- Holds one guide roller's adjustable sleeve in a carriage plate. The same piece serves rollers in front of the plate and behind it.
- Datum: the plate's back face, on the hole's axis; z forward. The plate is 25 thick and can be welded.
- Sleeve: 58 diameter, 57 long, pushed in from the front. Its collar, 20 thick and 70 across flats, bears on the boss and is turned with a spanner.
- Front rollers, 32 wide, sit against the collar and must run centred on z = 95.
- Rear rollers run centred on z = -36.
- Load across the axis: 43 kN on a rear roller, 39 kN on a front one.
- Hole positions must be true after welding.
- 160 a year.

Length follows from the front roller: 95 - 16 - 20 puts the boss's face at z = 59. The load agrees with that length. In the 25 mm plate alone, 43 kN acting 36 mm behind it would press the sleeve's edge into the bore at about 375 MPa, above S355's yield. Over the sleeve's 57 mm it drops to about 104 MPa.

The rear part is an 80 mm spigot, 25 mm long, which drops through the plate and ends flush with its back. The front part is 100 mm across and 34 mm long. Its 10 mm shoulder stops against the plate, squares the boss up and gives the weld a corner. The face is also wide enough for the collar's corners, 81 mm across.

I turn it from hollow bar, which saves drilling out most of the 58 mm bore. Welding will pull it, so the bore is finished only when all the bosses are in the plate. Its mouths are chamfered 1 mm to start the sleeve.

CAD program (CadQuery, mm):

```python
"""Roller boss. z = 0 is flush with the back of the saddle plate."""

import cadquery as cq

SADDLE_T = 25
BOSS_D, BOSS_H, BOSS_SPIGOT = 100, 34, 80
BOSS_L = BOSS_H + SADDLE_T
ECCENTRIC_D = 58

bore, spigot, boss = ECCENTRIC_D / 2, BOSS_SPIGOT / 2, BOSS_D / 2

result = (
    cq.Workplane("XZ")
    .polyline([
        (bore + 1, 0),
        (spigot - 1, 0),
        (spigot, 1),
        (spigot, SADDLE_T),
        (boss, SADDLE_T),
        (boss, BOSS_L - 2),
        (boss - 2, BOSS_L),
        (bore + 1, BOSS_L),
        (bore, BOSS_L - 1),
        (bore, 1),
    ])
    .close()
    .revolve(360, (0, 0, 0), (0, 1, 0))
)
```
